- Holds a track's idler wheel in its fork. The wheel turns on bearings; the axle stands still.
- Fork: two 8 mm cheeks, 64 apart inside and 80 outside, with 20.5 mm holes.
- Between them sits a solid stack of bearing rings and spacer, bore 20. The cheeks start up to 1.5 mm too far apart and must be pulled onto it.
- On the cheek toward the machine's left, which is outboard on the left track and inboard on the right, there is an M16 washer, 3 thick, and a lock nut 19.6 high. The fitter must tighten the nut and keep the axle from turning from this side alone.
- Load: 4 kN radially, through bearings 23 mm each side of the middle.
- Mud and water; 600 a year, two to a machine.

Both tools must work from the nut's end, so the hexagon socket goes into the threaded end: 5 mm across flats and 6 deep. The head then needs no socket and can be a plain disc, 36 mm across and 5 thick.

The shank is 19.96 mm for the bearings and 77 mm long. It ends 3 mm inside the outer face of the nut's cheek. The nut therefore presses on the cheek and not on the axle's shoulder, and 5 mm of full shank still bears in that cheek. The M16 thread is 29 mm long and leaves 3.4 mm beyond the nut.

Bending is small: 2 kN × 13 mm = 26 N m, or 33 MPa. At 120 N m the thread pulls about 37 kN, some 240 MPa, which is why I take C45 and not mild steel. It is turned from 38 mm bar.

The part in FreeCAD (millimetres):

```python
"""Idler axle."""

import math

import FreeCAD as App
import Part
from FreeCAD import Vector

AXLE_SHANK = 19.96
PIN_SOCKET = (5, 6)
FORK_GAP = 64
FORK_T = 8
IDLER_HEAD_D, IDLER_HEAD_T, IDLER_THREAD = 36, 5, 29


def outline(points):
    """A polygon on the XZ plane."""
    corners = [Vector(x, 0, z) for x, z in points]
    return Part.Face(Part.makePolygon(corners + corners[:1]))


def headed_pin(head_d, head_t, shank_d, shank_l, thread_d, thread_l, relief=None):
    """Half section of a pin with a flat round head on z = 0 and a threaded end; relief is the undercut's width and diameter."""
    end, r = -shank_l - thread_l, thread_d / 2
    neck = [(r, -shank_l - relief[0]), (relief[1] / 2, -shank_l - relief[0]), (relief[1] / 2, -shank_l)] if relief else [(r, -shank_l)]
    return [(0, end), (r - 1.5, end), (r, end + 1.5), *neck,
            (shank_d / 2 - 0.3, -shank_l), (shank_d / 2, 0.3 - shank_l), (shank_d / 2, 0), (head_d / 2, 0), (head_d / 2, head_t - 0.8), (head_d / 2 - 0.8, head_t), (0, head_t)]


IDLER_SHANK = FORK_GAP + 2 * FORK_T - 3
IDLER_AXLE = headed_pin(IDLER_HEAD_D, IDLER_HEAD_T, AXLE_SHANK, IDLER_SHANK, 16, IDLER_THREAD)


def socket_hole(socket):
    """How deep a hexagon socket is drilled, to the drill's point."""
    return socket[1] + 1 + 0.3 * socket[0]


socket = PIN_SOCKET
z = -IDLER_SHANK - IDLER_THREAD

flats, depth = socket
pin = outline(IDLER_AXLE).revolve(Vector(0, 0, 0), Vector(0, 0, 1), 360)
drilled = outline([(0, z), (flats / 2, z), (flats / 2, z + depth + 1), (0, z + socket_hole(socket))])
pin = pin.cut(drilled.revolve(Vector(0, 0, 0), Vector(0, 0, 1), 360))

corner_r = (flats / 2 + 0.02) / math.cos(math.radians(30))
corners = [Vector(corner_r * math.cos(math.radians(60 * i)), corner_r * math.sin(math.radians(60 * i)), z) for i in range(6)]
hexagon = Part.Face(Part.makePolygon(corners + corners[:1]))
pin = pin.cut(hexagon.extrude(Vector(0, 0, depth)))

result = pin.removeSplitter()
Part.show(result)
```
